A 0.5 kg battery box hangs on a thigh band of a leg brace and must come off upward by hand. Design the piece on the band that holds it. Datum: centre of the seat; x across, y up, z away from the leg; mm.

- Seat: a band 2 thick and 30 high, flat for about 30 across. Four 4 mm rivets at (±7, ±8), flush outside.
- The box slides down. Its channel has a throat 24.5 wide between lips that fill z = 0.25 to 2.75. Behind them is a pocket 32.5 wide, to z = 5.25. The channel is shut at y = 14 and its lips end at y = -11.
- A springy tongue on the box carries a barb from x = -22 to -19.75. The barb's upper face rises 15° toward the middle, to y = -21.1. It needs something to hook under, with 0.6 play.
- Knocks: 50 N upward. Sweat.
- Yearly need: 50.

The channel asks for a T: a neck 24 mm wide and 3 mm high under a head 32 mm wide and 2 mm thick. That leaves the lips 0.25 mm on each side. The T is 28 mm long and its top end stops the box. The two upper corners are chamfered by 1.5 mm to lead the channel on.

The barb sits lower and to one side, so a spur the full 5 mm thick reaches out there to x = -21.75, y = -21. It starts at y = -13, just below the channel's lips. Its underside slopes by 15° like the barb's face, so a lift on the box draws the catch further in instead of pushing it off. The barb overlaps it by 2 mm.

T and spur are one piece, milled from 6061-T6 bar in two set-ups and anodised against sweat. At 50 a year an extruded section would not pay, and it could not include the spur. The rivet heads are countersunk flush, so the box passes over them.

The model, in build123d:

```python
"""Box rail."""

import math
from build123d import *

RIVET_HOLE = 4.1
RIVET_HEAD = 6.5
RAIL_L, RAIL_NECK, RAIL_HEAD, RAIL_RIVET, RAIL_PLAY = 28, (24, 3), (32, 2), (7, 8), 0.25  # the box slides down on to it
CHANNEL_WALL = 4
TONGUE_GAP = 2
SPUR_TOP = -13
SPUR_TIP = -21
UNDERCUT = 15
RAIL_T = RAIL_NECK[1] + RAIL_HEAD[1]
TONGUE_X = -RAIL_HEAD[0] / 2 - CHANNEL_WALL - TONGUE_GAP
SPUR_X, UNDERCUT_RISE = TONGUE_X + RAIL_PLAY, math.tan(math.radians(UNDERCUT))
DOWN = (Align.CENTER, Align.CENTER, Align.MAX)


def sink(places, d, head, depth):
    with Locations(*places):
        Cylinder(d / 2, depth, align=DOWN, mode=Mode.SUBTRACT)
    with Locations(*[place * Pos(0, 0, 0.5) for place in places]):
        Cone(d / 2, head / 2 + 0.5, (head - d) / 2 + 0.5, align=DOWN, mode=Mode.SUBTRACT)


RAIL_RIVETS = [Pos(x * RAIL_RIVET[0], y * RAIL_RIVET[1], RAIL_T) for x in (-1, 1) for y in (-1, 1)]

end = -RAIL_L / 2
spur = [(0, SPUR_TOP), (SPUR_X + 3, SPUR_TOP), (SPUR_X, SPUR_TIP + 2), (SPUR_X, SPUR_TIP), (SPUR_X + (end - SPUR_TIP) / UNDERCUT_RISE, end)]
with BuildPart() as rail:
    for (wide, thick), z in ((RAIL_NECK, 0), (RAIL_HEAD, RAIL_NECK[1])):
        with BuildSketch(Plane.XY.offset(z)) as step:
            Rectangle(wide, RAIL_L)
            chamfer(step.vertices().group_by(Axis.Y)[-1], 1.5)  # leads into the box's channel
            Polygon(*spur, align=None)
            fillet(step.vertices().sort_by_distance((-wide / 2, SPUR_TOP))[0], 2.1)
        extrude(amount=thick)
    sink(RAIL_RIVETS, RIVET_HOLE, RIVET_HEAD, RAIL_T)

result = rail.part
```
